- End of a gripper finger; carries the customer's jaw and is held upright by two links.
- Datum: inner pivot, z up, +x outward. The outer pivot lies 10 mm outward and 14 mm down.
- Both pivots: 4 mm steel pins, which must stay fixed in this part and turn in the links. The links' forks are 13 mm wide.
- Jaw face at x = -5, with two M5 threads at z = 15 and 27.
- Grip: 60 N outward at z = 21; rarely 120 N, when this finger alone takes the load.
- Play in the pivots lets the part lean outward by about 0.4°. A spring at the inner link's root keeps it leaning so, with or without a grip; the jaw face should then be upright.
- 5 to 55 °C, dry. It moves fast, so it should be light.
- 800 a year.

Thread length decides the blade: 8 mm of 7075-T6 gives an M5 screw 1.6 diameters. The blade is 12.5 mm wide, which leaves 0.25 mm on each side in the forks, and ends at z = 32.8, just above the upper screw. Even with 120 N at its top, the stress at the lower hole is 120 x 17.8 / (7.5 x 8² / 6) = 27 MPa, so strength is no worry. Nor is stiffness: even if the whole blade above its foot at z = 9 were only 7.5 mm wide, 120 N at its top would bend it by 120 x 23.8³ / (3 x 71 000 x 320) = 0.024 mm.

The outer pivot is turned 0.4° about the inner one. Without play, the blades would toe in; once the springs have taken up the play, they stand upright, with or without a grip.

An M3 set screw reaches each pin from the part's edge, square to the pin, and locks it. The wear then happens in the links' bushes and not in this part's aluminium.

Outline and both pivots are milled in one set-up, since their distance must match the links' roots. The blade's top corners are rounded by 5 mm.

The part in FreeCAD (millimetres):

```python
"""Fingertip."""

import FreeCAD as App
import Part
from FreeCAD import Vector
from math import acos, degrees, sin, tan

LEAD_IN = 0.3  # chamfer of hole mouths
SPAN_X, SPAN_Z = 10, 14  # from an outer pivot inward and up to the inner one
NECK_R = 8
TIP_W = 12.5
TIP_R = 5
BLADE_T, BLADE_H, BLADE_FOOT, BLADE_R = 8, 32.8, 9, 5
FINGER_EDGE = 0.5  # chamfer of links and fingertips
TOE_IN = 0.4  # degrees; the blades stand upright once the springs have taken up the pivots' play
JAW_HOLE_Z = (15, 27)  # 2 x M5 for the user's jaws
TIP_PIN_D = 4
RIGHT = Vector(1, 0, 0)
BACK = Vector(0, 1, 0)
UP = Vector(0, 0, 1)
HEEL = App.Rotation(BACK, TOE_IN).multVec(Vector(SPAN_X, 0, -SPAN_Z))  # a fingertip's outer pivot, from its inner one


def through_hole(d, depth, at, way):
    """Cutter for a through hole with a chamfer at both mouths."""
    r = d / 2
    section = [(0, 0), (r + LEAD_IN, 0), (r, LEAD_IN), (r, depth - LEAD_IN), (r + LEAD_IN, depth), (0, depth), (0, 0)]
    face = Part.Face(Part.makePolygon([Vector(x, 0, z) for x, z in section]))
    cutter = face.revolve(Vector(0, 0, 0), UP, 360)
    cutter.Placement = App.Placement(at, App.Rotation(UP, way))
    return cutter


def lock_hole(d, depth, at, way):
    """Cutter for a set screw's hole, which opens into the pin's bore."""
    clear = 1  # starts outside the round surface
    return Part.makeCylinder(d / 2, depth + clear, at - way * clear, way)


def tip_outline():
    foot = Vector(BLADE_T - TIP_R, 0, BLADE_FOOT)
    along = Vector(HEEL).normalize()
    under = App.Rotation(BACK, 90).multVec(along) * TIP_R
    to_foot = foot - HEEL
    turn = App.Rotation(BACK, degrees(acos(TIP_R / to_foot.Length)))
    instep = HEEL + turn.multVec(Vector(to_foot).normalize()) * TIP_R

    # neck fillet between the instep and the blade
    down = (instep - foot).normalize()
    half = down.getAngle(UP) / 2
    neck_low = foot + down * (NECK_R / tan(half))
    neck_mid = foot + (down + UP).normalize() * (NECK_R / sin(half) - NECK_R)
    neck_high = foot + UP * (NECK_R / tan(half))

    top_right = Vector(foot.x, 0, BLADE_H)
    top_left = Vector(-TIP_R, 0, BLADE_H)
    left = Vector(-TIP_R, 0, 0)
    return Part.Wire([
        Part.LineSegment(top_right, top_left).toShape(),
        Part.LineSegment(top_left, left).toShape(),
        Part.Arc(left, (left + under).normalize() * TIP_R, under).toShape(),
        Part.LineSegment(under, HEEL + under).toShape(),
        Part.Arc(HEEL + under, HEEL + along * TIP_R, instep).toShape(),
        Part.LineSegment(instep, neck_low).toShape(),
        Part.Arc(neck_low, neck_mid, neck_high).toShape(),
        Part.LineSegment(neck_high, top_right).toShape(),
    ])


def on_flank(edge):
    return abs(abs(edge.CenterOfMass.y) - TIP_W / 2) < 1e-4


outline = Part.Face(tip_outline())
outline.translate(BACK * (-TIP_W / 2))
tip = outline.extrude(BACK * TIP_W)

top_edges = [e for e in tip.Edges if on_flank(e) and e.CenterOfMass.z > BLADE_H - 1e-4]
tip = tip.makeFillet(BLADE_R, top_edges)

flank_edges = [e for e in tip.Edges if on_flank(e) and e.CenterOfMass.z < BLADE_H - BLADE_R - 1e-3]
tip = tip.makeChamfer(FINGER_EDGE, flank_edges)

heel_way = Vector(HEEL).normalize()
tip_bores = [through_hole(TIP_PIN_D, TIP_W, p - BACK * (TIP_W / 2), BACK) for p in (Vector(0, 0, 0), HEEL)]
jaw_taps = [through_hole(5, BLADE_T, Vector(-TIP_R, 0, z), RIGHT) for z in JAW_HOLE_Z]
tip_locks = [lock_hole(3, 4.2, Vector(-TIP_R, 0, 0), RIGHT),
             lock_hole(3, 4.2, HEEL + heel_way * TIP_R, heel_way * -1)]
for cutter in tip_bores + jaw_taps + tip_locks:
    tip = tip.cut(cutter)

result = tip
Part.show(result)
```
